The bumper of a mobile robot sits on a steel rail that must come off so that a wheel can be changed. Small pieces tie the rail to the base plate; design that piece.

- Rail: 4.8 mm thick, 12 mm high, its lower edge 16 mm above the floor.
- Base plate: top face 25.35 mm above the floor, edge 0.5 mm inside the rail. It has M5 threads 7 mm in from the rail's inner face.
- In a collision the rail must land on the plate's edge, so that the plate takes the blow.
- Nothing may hang below the rail. Above the plate there is 8 mm of room up to the covers' lower edge.
- Six to a rail, two rails to a robot, 4,800 a year.

Since nothing may hang below the rail, the piece lies on top of the base plate and its screw goes in from above. It is a flat tab, laser-cut from 3.04 mm S235 and welded to the rail's inner face. With a low button head, 2.75 mm, it stands 5.8 mm above the plate, inside the 8 mm.

The tab is 22 mm wide along the rail for the weld and 14 mm long, with its hole halfway. The hole is 7 mm for an M5 screw. A 6 mm hole would give 0.5 mm of play each way, the same as the gap between rail and plate, so the screw would meet the side of its hole just as the rail lands on the plate. Nothing would be left for errors in cutting and welding: a tab that sits 0.3 mm off could make the screw take the blow first. With 7 mm the play is 1 mm, which leaves 0.5 mm in hand, and the 9.5 mm screw head still covers the hole. The two free corners are rounded to 5 mm.

The part in CadQuery (millimetres):

```python
"""Rail lug. Lies on top of the base plate, so that no screw hangs below the bumper.

x = 0 is the rail's inner face, and z = 0 the base plate's top face.
"""

import cadquery as cq

SHEET = 3.04
LUG_W = 22
LUG_L = 14

lug = (
    cq.Workplane("XY")
    .box(LUG_L, LUG_W, SHEET, centered=(False, True, False))
    .edges("|Z and >X")
    .fillet(5)
    .cut(
        cq.Workplane("XY")
        .center(LUG_L / 2, 0)
        .circle(7 / 2)  # wide, so that the rail lands on the plate before the screw meets its hole
        .extrude(SHEET)
    )
)

result = lug
```
